- Lets a laser range finder look forward out of a dry pod in a robot's nose.
- Datum: the flat face round the pod's mouth.
- Seat: a 24 mm bore, 11 deep, with a 30° lead-in that widens its mouth by 0.7 mm all round. The flat round it is about 34 mm across.
- The range finder's front lies 13 mm behind the flat. Its two 8 mm lenses stand 11 mm apart and 2 mm below the bore's axis, so a 19.7 mm circle must be clear.
- Outside is chlorinated water down to 3 m, 29 kPa; inside is air, at up to 20 kPa over the outside, where the robot's relief valve opens. No leak in an hour.
- Ten a year.

Water pushes the window inward with 0.029 × π × 12² = 13 N. A 32 mm flange, 3 mm thick, rests on the flat and takes that push, so the seal carries none of it. The air inside can push it outward with 0.020 × π × 12² = 9 N, which the flange doesn't stop. So the flange is glued to the flat with neutral-cure silicone, which doesn't craze acrylic: on the 298 mm² between the lead-in and the flange's edge that is 0.03 MPa, which such a bond bears easily.

Clear cast acrylic turns well and can be polished at both faces. For ten round pieces a year, turning from rod needs no mould.

The plug is 23.8 mm across, 0.1 mm clear all round, and 8 mm long, which leaves 5 mm to the range finder. Its groove is 20 mm across and 3 mm wide. A 20 × 2.5 O-ring there has 2 mm of radial room, a 20% squeeze. The groove starts 3 mm below the flange, past the bore's lead-in.

The 19.7 mm of sight passes inside the groove's 20 mm floor. Chamfers of 0.6 mm protect the outer edge and ease the plug into its bore.

The model, in build123d:

```python
"""Window. A clear plug for the pod's mouth; its flange lies on the flat, z = 0, and z points out of the pod."""

from build123d import *

NOSE_Y = 3  # the flange's thickness
EYE_D = 32
EYE_BORE, EYE_PLUG, EYE_PLAY, EYE_GROOVE = 24, 8, 0.1, (20, 3, 3)  # the groove's diameter, width and place, for a 20 x 2.5 O-ring

groove_d, groove_w, groove_z = EYE_GROOVE
plug = EYE_BORE / 2 - EYE_PLAY
with BuildPart() as window:
    with BuildSketch(Plane.XZ) as half:
        Polygon((0, NOSE_Y), (0, -EYE_PLUG), (plug, -EYE_PLUG), (plug, -groove_z - groove_w), (groove_d / 2, -groove_z - groove_w), (groove_d / 2, -groove_z), (plug, -groove_z), (plug, 0),
                (EYE_D / 2, 0), (EYE_D / 2, NOSE_Y), align=None)
        chamfer([v for v in half.vertices() if v.X > 0 and v.Y in (NOSE_Y, -EYE_PLUG)], 0.6)
    revolve(axis=Axis.Z)

result = window.part
```
